Covering the left flank of a robot's torso, this part must let the arm through and draw in cooling air. In mm outward from the middle, forward of a line 30 ahead of the rear face of the torso frame's rear upright plate, and up from the floor: a 56 mm shoulder spacer turns at 30 forward, 1288 up; M3 threads wait in a plate 130 out, at 30 forward, 1241.5 and 1334.5 up, and in the frame 66 out, behind 2.8 mm lugs of the back and chest covers, at −26 and 102 forward, 1150 up. The arm's lead, with a plug 12 × 9.3 mm, passes at 45 forward, 1205 up; the body there is about 130 to 147 wide from the middle, and 200 are needed a year for indoor use. Low on the side the leg's two 9 mm cables come out, between 10 and 66 forward and below 1080 up. A hip guard covers them, its inner face 121 out and its top 1070 up; it screws to an ear 109 out, at 21 forward, 1006 up. The back and chest covers fill the torso's middle from 997 up, and reach about 84 out at 1020 up, 117 at 1167 and 127 at 1226.

I mould it in PC-ABS with a 3 mm wall, because one shot forms the curved skin, the screw wells and the shoulder ring together. It draws outward.

A 60 mm hole leaves 2 mm round the turning spacer. A raised ring, 84 mm across, frames it.

Two screws go into the near plate. The other two must reach the frame, so their wells run more than 50 mm inward, 6.6 mm wide at the bottom and opening by 0.7° of draft. They end on the lugs of the back and chest covers, and one screw holds both pieces.

The lead's plug measures 15.2 mm corner to corner, so its hole, drafted outward, is 16.0 mm at its narrowest, and a slit grommet closes it afterwards. Sixteen 3.4 mm holes in two staggered rows low at the rear let air in.

The opening for the leg's cables ends about 112 forward at 1011 up, well ahead of the cables at 66, because the strip under the chest cover hangs on what is left in front of it. An opening 12 mm longer would leave a bridge only 3 mm wide: 1 N at the strip's free end, 80 mm away, would bend it with about 65 MPa, and PC-ABS yields near 55. Now the bridge is 18 mm wide on its outer face and 11 on its inner one. Even counted as 11 × 3 mm and bent flat, it bears 80 N mm / 16.5 mm³, or about 5 MPa for each newton, and so yields only near 11 N.

CAD program (CadQuery, mm):

```python
"""Left side shell."""

import math
import cadquery as cq

SHOULDER_Y = 30
SHOULDER_Z = 1288
NECK_Y = 48
CLEAR = {2: 2.4, 2.5: 2.9, 3: 3.4, 4: 4.5, 5: 5.5, 6: 6.6, 8: 9}
SPACER_D = 56
SHOULDER_PLATE_X = 122
PLATE_T = 8
SPINE_Y = (-30, 98)
SPINE_X = 66
POSTS_Z, SIDE_SCREWS = (1030, 1150), [(SHOULDER_Y, SHOULDER_Z + way * 46.5) for way in (-1, 1)]
ARM_CABLE_AT, ARM_CABLE_HOLE, ARM_CABLE_X = (45, 1205), 15.7, 142  # in the side shell, under the shoulder; the arm's plug passes it
SKIN, GAP, DRAFT = 3, 0.3, 0.7  # wall, seam and degrees of draft
SHUT_OFF = 3.5
TORSO = ((986, 84, -74, 132, 4.5), (1000, 94, -81, 138, 4.5), (1030, 103, -85, 144, 4.5), (1085, 116, -91, 152, 4.5), (1155, 131, -96, 161, 4.2), (1215, 141, -96, 166, 4),
         (1290, 147, -93, 164, 3.6), (1330, 144, -87, 158, 3.4), (1356, 139, -77, 148, 3.2), (1378, 128, -57, 132, 3), (1393, 108, -24, 118, 2.6), (1401, 74, -6, 102, 2.3),
         (1404, 42, 12, 84, 2))
SEAM = ((1, 1016, 19), (65, 1020, 19), (56, 1167, 61), (66, 1226, 61), (113, 1420, 11))  # edge of the back and chest covers: x, z, radius
SEAM_STRAIGHT = 40  # so far from the split, over the shoulders, the seam has no draft and the parting crosses it aslant
SPLIT_Y = NECK_Y
BAND_GAP = 0.8


def polar(radius, angle):
    return radius * math.cos(math.radians(angle)), radius * math.sin(math.radians(angle))


def belt(workplane, *circles):
    """The outline of a belt laid anticlockwise round circles (x, y, r)."""
    runs = []
    for (x0, y0, r0), (x1, y1, r1) in zip(circles, circles[1:] + circles[:1]):
        turn = math.atan2(y1 - y0, x1 - x0) - math.acos((r0 - r1) / math.hypot(x1 - x0, y1 - y0))
        c, s = math.cos(turn), math.sin(turn)
        runs.append(((x0 + r0 * c, y0 + r0 * s), (x1 + r1 * c, y1 + r1 * s)))
    sketch = workplane.moveTo(*runs[0][0])
    for (_, b), (c, _) in zip(runs, runs[1:] + runs[:1]):
        sketch = sketch.lineTo(*b).tangentArcPoint(c, relative=False)
    return sketch.close().val()


def ring_at(z, half, y0, y1, n, count=32):
    """A superellipse at height z; n is 2 for an ellipse and 5 for a box with round corners."""
    points = []
    for k in range(count):
        c, s = polar(1, 90 + 360 * (k + 0.5) / count)
        scale_by = (abs(c) ** n + abs(s) ** n) ** (-1 / n)
        points.append(cq.Vector(half * c * scale_by, (y0 + y1) / 2 + (y1 - y0) / 2 * s * scale_by, z))
    return cq.Wire.assembleEdges([cq.Edge.makeSpline(points, periodic=True, parameters=list(range(count + 1)))])


def even(rows, count):
    """Rows at even steps, on curves that pass through the given ones and never overshoot them."""
    steps = [math.hypot(b[0] - a[0], max(abs(v - u) for u, v in zip(a[1:4], b[1:4]))) for a, b in zip(rows, rows[1:])]
    rates = [[(v - u) / h for u, v in zip(a, b)] for a, b, h in zip(rows, rows[1:], steps)]
    slopes = [rates[0], *([2 * p * q / (p + q) if p * q > 0 else 0 for p, q in zip(a, b)] for a, b in zip(rates, rates[1:])), rates[-1]]
    out = []
    for i in range(count):
        s, k = i * sum(steps) / (count - 1), 0
        while k < len(steps) - 1 and s > steps[k]:
            s, k = s - steps[k], k + 1
        t, h = s / steps[k], steps[k]
        out.append([(1 + 2 * t) * (1 - t) ** 2 * a + t * (1 - t) ** 2 * h * p + t * t * (3 - 2 * t) * b + t * t * (t - 1) * h * q for a, b, p, q in zip(rows[k], rows[k + 1], slopes[k], slopes[k + 1])])
    return out


def lofted(rows, wall=0.0):
    """The body through the rows or, with a wall, the room inside it: open below and closed above."""
    rows = even(rows, max(6, round(1.6 * len(rows))))
    if wall:
        inner = []
        for k, (z, half, y0, y1, n) in enumerate(rows):
            a, b = rows[max(k - 1, 0)], rows[min(k + 1, len(rows) - 1)]
            lean = math.atan2(b[1] - a[1] + (b[3] - b[2] - a[3] + a[2]) / 2, 2 * (b[0] - a[0]))
            side = wall * math.cos(lean)
            inner.append([z + wall * math.sin(lean), half - side, y0 + side, y1 - side, n])
        inner[0][0] = rows[0][0] - 1
        inner[-1][0] = rows[-1][0] - wall
        rows = inner
    return cq.Solid.makeLoft([ring_at(*row) for row in rows])


def peg(point, d, start, end):
    """A pin or boss along x, at (y, z), that widens by the draft from one x to the other."""
    length = abs(end - start)
    return cq.Solid.makeCone(d / 2, d / 2 + length * math.tan(math.radians(DRAFT)), length, cq.Vector(start, *point), cq.Vector(math.copysign(1, end - start), 0, 0))


POST_T = 2.8


def silver_room(way, gap):
    """What the back cover (1) or the chest cover (-1) takes of the torso; they meet at the split."""
    sections = []
    for h in (0, SEAM_STRAIGHT, 190):
        grow = gap - max(h, SEAM_STRAIGHT) * math.tan(math.radians(DRAFT))
        half = [(x, z, r + grow) for x, z, r in SEAM]
        sections.append(belt(cq.Workplane("XZ", origin=(0, SPLIT_Y - way * h, 0)), *half, *((-x, z, r) for x, z, r in reversed(half))))
    return cq.Solid.makeLoft(sections, True)


def side_screws():
    """y, z and the x of the face that each well stands on: two on the shoulder plate, two on the upper lugs of back and chest, which so come off alone."""
    return [(*p, SHOULDER_PLATE_X + PLATE_T) for p in SIDE_SCREWS] + [(y + PLATE_T / 2, POSTS_Z[1], SPINE_X + POST_T + 0.3) for y in SPINE_Y]


SHOULDER_RING = (84, 77, 151, 149)  # outside, recess, x of its rim and of its floor
INTAKE_AT, INTAKE_LEAN, INTAKE_PITCH, INTAKE_HOLES = (-49, 996), 72, 6, 16  # two staggered rows of air holes behind the hip guard


def side_trim():
    """What is cut from the side shell's lower edge: a slope for the draft, and room for the hip guard."""
    foot = TORSO[0][0] + 0.2
    slope = (
        cq.Workplane("XZ")
        .polyline([(-20, 940), (200, 940), (200, foot + 200 * math.tan(math.radians(SHUT_OFF))), (0, foot), (-20, foot)])
        .close()
        .extrude(200, both=True)
    )

    # the front edge leaves a bridge 18 wide, on which the strip under the chest cover hangs
    def opening(x, g):
        return belt(cq.Workplane("YZ", origin=(x, 0, 0)), (-54, 960, 2 + g), (118, 960, 2 + g), (88, 1010, 24 + g), (36, 1030, 52 + g), (12, 1020, 46 + g))

    grow = (140 - 72) * math.tan(math.radians(SHUT_OFF))
    return [slope, cq.Solid.makeLoft([opening(72, -1), opening(140, grow - 1)], True)]


def side_wells():
    """What is sunk into the side shell from outside."""
    _, recess, _, floor = SHOULDER_RING
    return [peg((SHOULDER_Y, SHOULDER_Z), recess, floor, 160), *(peg((y, z), 6.6, x + SKIN, 160) for y, z, x in side_screws())]


def make_right_side_shell():
    ring, _, rim, floor = SHOULDER_RING
    part = (
        cq.Workplane(obj=lofted(TORSO))
        .union(cq.Workplane(obj=peg((SHOULDER_Y, SHOULDER_Z), ring, rim, 130)))
        .union(cq.Workplane(obj=peg(ARM_CABLE_AT, ARM_CABLE_HOLE + 5.3, ARM_CABLE_X, 130)))
        .cut(cq.Workplane(obj=lofted(TORSO, SKIN)))
        .cut(cq.Workplane(obj=peg((SHOULDER_Y, SHOULDER_Z), ring - 2 * SKIN, floor - SKIN, 130)))
        .intersect(cq.Workplane("XY", origin=(GAP, 0, 900)).box(200 - GAP, 400, 520, centered=(False, True, False)))
    )
    for tool in (silver_room(1, BAND_GAP), silver_room(-1, BAND_GAP), *side_trim()):
        part = part.cut(tool)

    # screw bosses, trimmed in the middle of the wall
    room = cq.Workplane(obj=lofted(TORSO, SKIN / 2))
    for y, z, x in side_screws():
        part = part.union(cq.Workplane(obj=peg((y, z), 10.4, x, 160)).intersect(room))

    for tool in (*side_wells(), peg(ARM_CABLE_AT, ARM_CABLE_HOLE, 125, 160)):
        part = part.cut(tool)
    part = part.cut(cq.Workplane("YZ", origin=(floor - SKIN, SHOULDER_Y, SHOULDER_Z)).circle((SPACER_D + 4) / 2).extrude(SKIN))
    for y, z, x in side_screws():
        part = part.cut(cq.Workplane("YZ", origin=(x, y, z)).circle(CLEAR[3] / 2).extrude(SKIN))

    intake = cq.Plane(origin=(70, *INTAKE_AT), xDir=(0, *polar(1, INTAKE_LEAN)), normal=(1, 0, 0))
    holes = (
        cq.Workplane(intake)
        .pushPoints([(k * INTAKE_PITCH / 2, k % 2 * 5) for k in range(INTAKE_HOLES)])
        .circle(3.4 / 2)
        .extrude(50)
    )
    return part.cut(holes)


result = make_right_side_shell().mirror("YZ")
```
